Holds the blade motor of a robotic mower and slides 36 mm vertically to set the cut. All heights are from this part's foot.

Motor: 57 mm across, 94 mm long, dropped in from above, shaft down. It has a 25 mm pilot, 2 mm high, and four M4 threads on a 39 mm circle. The blade's underside is 22 mm below the foot and 27 mm below the motor's face.

The part slides in a plastic guide with a bore of 80.24 mm. At the lowest setting the guide's top, 88 mm up, must stop it. A steel ring, 12 mm high with a bore of 80.05 mm, clamps it anywhere from the foot to 48 mm up. A fixed 6 mm pin, 46 mm to the left of the axis, stands above the guide and must keep it from turning.

A guard with a 54 mm opening is fixed under the foot by M4 screws on a 66 mm circle, at 0, 100, 180 and 260° from straight ahead. Motor torque is 0.5 N m at peak. Expect wet clippings. 2,400 a year.

A clamped plastic cup would creep and work loose, so this one is aluminium. At 2,400 a year I die-cast it in A380 with stock outside, then turn the barrel to 80 mm: only a machined surface can slide in the guide and be gripped by a ring 0.05 mm larger.

The floor is 5 mm thick, as the motor's face and the blade's height require. The motor is centred by a 25 mm bore and held by four countersunk screws from below, which leave the foot flat for the guard.

Inside, the wall tapers as draft. It is 4.2 mm thick at the floor and still 3.2 mm at 48 mm up, the highest place the ring can grip.

A flange, 92 mm across and 7 mm thick, begins at 88 mm and lands on the guide as the lower stop. A notch in its edge runs along the pin. Inside, four bosses rise 8 mm from the floor to give the guard's M4 threads enough length.

The model, in CadQuery:

```python
"""Motor carrier."""

import math
import cadquery as cq

CARRIER_D = 80
CARRIER_L = 88
CARRIER_FLOOR = 5
CARRIER_FLANGE_D = 92
CARRIER_FLANGE_T = 7
MOTOR_PILOT = 25
MOTOR_PCD = 39
GUIDE_PIN_R = 46
GUIDE_PIN_D = 6
GUARD_PCD = 66
GUARD_ANGLES = (0, 100, 180, 260)  # of the guard's screws, from straight ahead (+X): uneven, so that the guard fits one way only


def lean(length, degrees):
    return abs(length) * math.tan(math.radians(degrees))


def section(points):
    """A round piece, from the (radius, height) corners of half its section."""
    return cq.Workplane("XZ").polyline(points).close().revolve(360, (0, 0, 0), (0, 1, 0))


def peg(d, z0, z1, at=(0, 0), draft=0.5):
    """A boss or core pin, d across at z0, that narrows toward z1."""
    return cq.Workplane(
        obj=cq.Solid.makeCone(d / 2, d / 2 - lean(z1 - z0, draft), abs(z1 - z0), cq.Vector(*at, z0), cq.Vector(0, 0, z1 - z0))
    )


GUARD_SCREWS = [
    (GUARD_PCD / 2 * math.cos(math.radians(angle)), GUARD_PCD / 2 * math.sin(math.radians(angle))) for angle in GUARD_ANGLES
]


def carrier_room():
    """The inside of the cup, less the bosses for the guard's screws."""
    top = CARRIER_L + CARRIER_FLANGE_T + 1
    room = section([(0, CARRIER_FLOOR), (CARRIER_D / 2 - 4.2, CARRIER_FLOOR), (CARRIER_D / 2 - 2, top), (0, top)])
    room = room.faces("<Z").edges().fillet(1.5)
    for at in GUARD_SCREWS:
        room = room.cut(peg(8.4, CARRIER_FLOOR - 1, CARRIER_FLOOR + 8, at, 2))
    return room


def carrier_notch():
    """In the flange, for the pin that keeps the cup from turning."""
    return peg(GUIDE_PIN_D + 0.9, CARRIER_L + CARRIER_FLANGE_T + 1, CARRIER_L - 1, (0, GUIDE_PIN_R), 1.5)


r, flange, top = CARRIER_D / 2, CARRIER_FLANGE_D / 2, CARRIER_L + CARRIER_FLANGE_T
carrier = (
    section([(MOTOR_PILOT / 2, 0), (r - 1, 0), (r, 1), (r, CARRIER_L), (flange, CARRIER_L), (flange, top - 0.5), (flange - 0.5, top), (MOTOR_PILOT / 2, top)])
    .cut(carrier_room())
    .cut(carrier_notch())
    .cut(cq.Workplane("XY").pushPoints(GUARD_SCREWS).circle(4 / 2).extrude(CARRIER_FLOOR + 9))  # M4
)
carrier = (
    carrier.faces("<Z")
    .workplane(origin=(0, 0, 0))
    .polarArray(MOTOR_PCD / 2, 45, 360, 4)
    .cskHole(4.5, 9, 90, depth=CARRIER_FLOOR + 1)
)

result = carrier
```
